- Job: hold a humanoid robot's waist yaw drive, and with it the whole upper body, on the upright wall of the pelvis.
- Datum: the drive's vertical axis and its seat face.
- Drive: 106 across, hanging 93 below the seat. Pilot 85, 8.5 high; eight M5 threads on a 96 circle; one 5 mm dowel on that circle, at the front.
- Above: the link that the drive turns sweeps past 11 above the seat.
- Wall: its face is 67 behind the axis. Four M6 × 16 screws come through it at 35 to either side, 7 and 43 below the seat. Two 8 mm dowels sit at 35 to either side, 25 below.
- Load: up to 315 N m about any axis, reversing.
- Indoors, dry. 50 a year.

This is a bracket that must turn a horizontal seat into a vertical joint without flexing. I mill it from one block of 7075-T6, anodised.

The seat is a 10 mm plate, which stays 1 mm under the turning link. A plate alone is too weak: 30 mm behind the axis the 85 pilot bore leaves only 42 mm of width, and 315,000 / 700 mm³ = 450 MPa, close to yield. So two feet reach down the wall to 53 below the seat, and each runs on forward beside the drum as a rib, with R10 at both ends.

Tipping forward, the upper screws work 46 mm above the feet's lower edge: 315 / 0.046 / 2 = 3.4 kN each, well under an M6's preload of about 14 kN. The dowels take the shear.

A 108 bore between the ribs clears the drum by 1 mm. The feet stand 40 apart.

CAD program (OpenSCAD, mm):

```openscad
// Pelvis deck. x and y run from the drive's axis, +y to the back; z is the height over the robot's floor, with the seat face at 1015.

$fn = 192;
eps = 0.01;

GAP = 1;  // between a link and the next
SLIP = 0.03;
LEAD_IN = 0.5;

// Hip drive
OD = 106;
MOUNT_PCD = 96;
MOUNT_GRIP = 4.5;
MOUNT_CLEARANCE = 5.5;  // M5
MOUNT_COUNTERBORE = 9.2;
PLATE = 10;  // thickness of the link that it seats on
PILOT = 85;
DOWEL = 5;  // between that link, gear housing and ring
DOWEL_OUT = 4;

BACK_FLANGE_Y = 66;
DECK_Z = 1015;

// the foot's half width, front and lower end
half = 44;
front = 40;
low = 962;

// each foot runs on round the drum as a rib: the height where it leaves the foot, the y where it meets the deck, the radius at both ends
root = 975;
tip = 10;
r = 10;

BACK_SEAT_Y = BACK_FLANGE_Y + PLATE + GAP;
back = BACK_SEAT_Y - PLATE;
top = DECK_Z + PLATE;

DECK_BOLT = 6;
DECK_BOLT_PITCH = 1;
DECK_BOLT_LENGTH = 16;
DECK_BOLT_GRIP = 6;
DECK_DOWEL = 8;
DECK_DOWEL_LENGTH = 20;


// A hole from the origin along +z, open at its mouth.
module drill(d, depth, lead = 0) {
    rotate_extrude()
        polygon([
            [0, -eps],
            [d / 2 + lead + eps, -eps],
            [d / 2, lead],
            [d / 2, depth],
            [0, depth]
        ]);
}

module blank() {
    translate([0, 0, low])
        linear_extrude(top - low)
            hull() {
                circle(r = 56);
                for (x = [2 - half, half - 2])
                    translate([x, back - 2]) circle(r = 2);
            }
}

// leaves the feet and their ribs
module under_deck() {
    rotate([90, 0, 90])
        linear_extrude(120, center = true)
            offset(r = r) offset(delta = -r)
                polygon([
                    [-80, low - 20],
                    [front, low - 20],
                    [front, root],
                    [tip, DECK_Z],
                    [-80, DECK_Z]
                ]);
}

// Pilot bore, dowel hole and screw holes in the link that carries a drive.
module drive_seat() {
    translate([0, 0, DECK_Z])
        drill(PILOT, PLATE + eps, LEAD_IN);
    translate([0, -MOUNT_PCD / 2, DECK_Z])
        drill(DOWEL + 0.05, DOWEL_OUT + 0.5, LEAD_IN);
    for (k = [0:7])
        rotate([0, 0, 22.5 + k * 45])
            translate([MOUNT_PCD / 2, 0, 0]) {
                translate([0, 0, top]) rotate([180, 0, 0])
                    drill(MOUNT_COUNTERBORE, PLATE - MOUNT_GRIP);
                translate([0, 0, DECK_Z + MOUNT_GRIP]) rotate([180, 0, 0])
                    drill(MOUNT_CLEARANCE, MOUNT_GRIP + eps);
            }
}

// Tapped holes for the screws through the back flange.
module deck_threads() {
    run_out = 1.5 * DECK_BOLT_PITCH;
    depth = DECK_BOLT_LENGTH - DECK_BOLT_GRIP + run_out;
    for (x = [-35, 35], z = [972, 1008])
        translate([x, back, z]) rotate([90, 0, 0]) {
            drill(DECK_BOLT - DECK_BOLT_PITCH, depth + run_out + 0.1);
            drill(DECK_BOLT, depth);
        }
}

module deck_dowel_holes() {
    for (x = [-35, 35])
        translate([x, back, 990]) rotate([90, 0, 0])
            drill(DECK_DOWEL + SLIP, DECK_DOWEL_LENGTH - PLATE + 0.5, LEAD_IN);
}

difference() {
    blank();
    under_deck();
    translate([0, 0, low - eps])
        cylinder(d = OD + 2, h = DECK_Z - low + eps);
    translate([-20, 0, low - eps])
        cube([40, back + eps, DECK_Z - low + eps]);  // between the two feet
    drive_seat();
    deck_threads();
    deck_dowel_holes();
}
```
